- One of two upright side plates, 10 mm apart, that join a drone's tail seat and tail skid to its boom.
- Datum: the rear former's mid-plane and the seat's underside. Distances run aft and down.
- Two formers on the boom tube, at 0 and 32 mm ahead, each 3 mm thick. Each has a slot 2.2 mm wide, open at the top; the slots end 10.5 mm down in the rear former, 11.6 in the front one.
- The tube ends 4 mm aft.
- Seat: 3 mm thick, with an opening from 18.5 to 49.5 mm aft whose edge the plate can use.
- Skid: a leg of 2 mm wire. It starts from the skid's tip, 72.5 mm aft and 62 mm down, and rises forward at 50° for 64 mm.
- Servo plugs are stowed between the plates.
- Air load on the tail about 15 N, shared by both, plus bumps on the skid.
- 1,000 a year.

This plate has two jobs: it holds the tail up and feeds the skid's bumps into the boom. A flat plate on edge is stiff in just that plane, so 2 mm plywood is enough. It is laser-cut, glued while the wood is bare, and then varnished.

It is 106 mm long. The front part is a strip 10 to 12 mm high that drops into both formers' slots above the tube. Behind the tube's end it can go deeper, so a foot reaches 36 mm below the seat to take the skid.

The skid's wire lies in a slot 2.1 mm wide, glued over about 30 mm of its length. The wire is as thick as the plate, so it beds in the full thickness. About 5 mm of wood stays in front of the slot.

On top a tab, 30.6 mm long, enters the seat's opening and positions the seat. It stops 0.2 mm below the seat's top, so the tail sits flat. The space between the two plates stays free for the plugs.

The part in FreeCAD (millimetres):

```python
"""Tail cheek. Carries the seat by a tab and the skid in a slot. The sketch's x is the aircraft's y, forward, and its y is the aircraft's z, up.
The brief's datum, rear former's mid-plane and seat's underside, lies at x = -733.5, y = 71"""

import FreeCAD as App
import Part
from FreeCAD import Vector

GLUE, SLIP = 0.1, 0.2  # bond line; play on each side where a laser-cut piece slides in
PLY, THIN_PLY = 3, 2
BOOM_TUBE = ((0, -150, 33), (0, -735, 52))
TAIL_Z = 82
TAIL_PLATE_Z = -8
FORMER_SLOT_Z = 8.5
CHEEK_Y = (-803, -697)
CHEEK_FOOT_Y = (-795, -776)
CHEEK_FOOT_Z = 35
PLUG_WELL_Y = (-783, -752)
TAIL_SKID_D, TAIL_SKID_L, TAIL_SKID_Y, TAIL_SKID_Z, TAIL_SKID_RAKE = 2, 64, -806, 9, 50


def block(x, y, z):
    """A box between two limits on each axis."""
    return Part.makeBox(x[1] - x[0], y[1] - y[0], z[1] - z[0], Vector(x[0], y[0], z[0]))


def about(middle, size):
    return middle - size / 2, middle + size / 2


def boom_tube_z(y):
    (_, y0, z0), (_, y1, z1) = BOOM_TUBE
    return z0 + (z1 - z0) * (y - y0) / (y1 - y0)


SEAT_Z = TAIL_Z + TAIL_PLATE_Z


def cheek_outline(play=0):
    """As (y, z): it lies in the formers' slots above the tube, and goes down behind the tube's end for the skid."""
    rear, front, top = CHEEK_Y[0] - play, CHEEK_Y[1] + play, SEAT_Z - PLY + play
    lower = [(y, boom_tube_z(y) + FORMER_SLOT_Z + GLUE / 2 - play) for y in (front, PLUG_WELL_Y[1] + play)]
    return [(rear, top), (front, top), *lower, (CHEEK_FOOT_Y[1] + play, CHEEK_FOOT_Z - play), (CHEEK_FOOT_Y[0] - play, CHEEK_FOOT_Z - play)]


points = [Vector(y, z, 0) for y, z in cheek_outline()]
cheek = Part.Face(Part.makePolygon(points + points[:1])).extrude(Vector(0, 0, THIN_PLY))
tab = block((PLUG_WELL_Y[0] + SLIP, PLUG_WELL_Y[1] - SLIP), (SEAT_Z - PLY, SEAT_Z - SLIP), (0, THIN_PLY))
cheek = cheek.fuse(tab).removeSplitter()

skid_slot = block((0, TAIL_SKID_L), about(0, TAIL_SKID_D + GLUE), (0, THIN_PLY))
skid_slot.Placement = App.Placement(Vector(TAIL_SKID_Y, TAIL_SKID_Z, 0), App.Rotation(Vector(0, 0, 1), TAIL_SKID_RAKE)) * skid_slot.Placement
cheek = cheek.cut(skid_slot)

result = cheek
Part.show(result)
```
